Each suction pad of a stone lifter hangs on a square steel arm in a box-shaped holder. A spring-loaded pin through the holder's lid locks it to the arm, and this boss guides the pin.

1. Datum: the arm's top face. The lid lies from 7 to 15 mm above it and has a 20 mm hole.
2. The pin's head, 11.8 mm in diameter and 13 mm long, reaches 8 mm into the arm and lifts 9.5 mm.
3. With the slab upright, the arm pushes sideways on the pin with 2.6 kN.
4. A gland with spring and pin, thread M16 x 1 and 6.5 mm long, seats 22 mm above the datum.
5. The holder may drop by 0.2 mm under load; the boss must still clear the arm.
6. 1200 a year, for wet workshops.

The 2.6 kN tries to tip the pin, so the bore should hold it as near the arm as possible. I let the boss's spigot pass right through the lid. It is 14 mm long and ends 1 mm above the arm, or 0.8 mm when the holder drops.

In the locked position, 4 mm of the pin's head lies in the 12 mm bore. Without the tipping, the bearing pressure is 2.6 kN on 11.8 x 4 mm, or 55 MPa, which leaves mild steel a reserve for it.

Above the lid there is only a collar, 24 mm in diameter and 7 mm high, which brings the gland's seat to 22 mm. The M16 x 1 thread is 8 mm deep, and its tapping hole runs on 3 mm into the spigot. The part is turned from round S235 bar, welded to the lid round the collar and powder coated with the holder. Bore and thread must be plugged for the coating: a layer of 0.06 to 0.1 mm would take 0.12 to 0.2 mm of the pin's 0.2 mm play, and the pin could stick unlocked. The bore is greased against rust instead. The thread must stay free of grease, as the gland goes in with threadlocker, which also keeps the wet out.

CAD program (CadQuery, mm):

```python
"""Holder boss. z = 0 is the lid's top face, 15 mm above the arm's; BOSS_TOP and BOX_TOP are heights above the arm's axis, 25 mm below its top face."""

import cadquery as cq

BOSS_TOP = 50
BOSS_BORE = 12
GLAND_HEAD = 3
GLAND_D = 16
GLAND_PITCH = 1
GLAND_L = 6.5
GLAND_TAP, GLAND_DRILL = GLAND_L + 1.5, GLAND_L + 3.5
BOX_TOP = 32
LID_T = 8
HOLDER_BOSS_D, HOLDER_BOSS_SPIGOT, HOLDER_BOSS_FOOT = 24, 20, 14


def lock_pin_seat(boss, spigot, foot):
    """The spigot under a lock boss, the bore that guides the pin, and the thread for the gland."""
    stem = cq.Workplane("XY").circle(spigot / 2 - 0.1).extrude(-foot).faces("<Z").edges().chamfer(0.5)
    return (
        boss.union(stem)
        .faces(">Z").workplane().hole(BOSS_BORE)
        .faces(">Z").workplane().hole(GLAND_D - GLAND_PITCH, GLAND_DRILL)
        .faces(">Z").workplane().hole(GLAND_D, GLAND_TAP)
    )


HOLDER_BOSS_H = BOSS_TOP - GLAND_HEAD - BOX_TOP - LID_T

boss = cq.Workplane("XY").circle(HOLDER_BOSS_D / 2).extrude(HOLDER_BOSS_H).faces(">Z").edges().chamfer(1)

result = lock_pin_seat(boss, HOLDER_BOSS_SPIGOT, HOLDER_BOSS_FOOT)
```
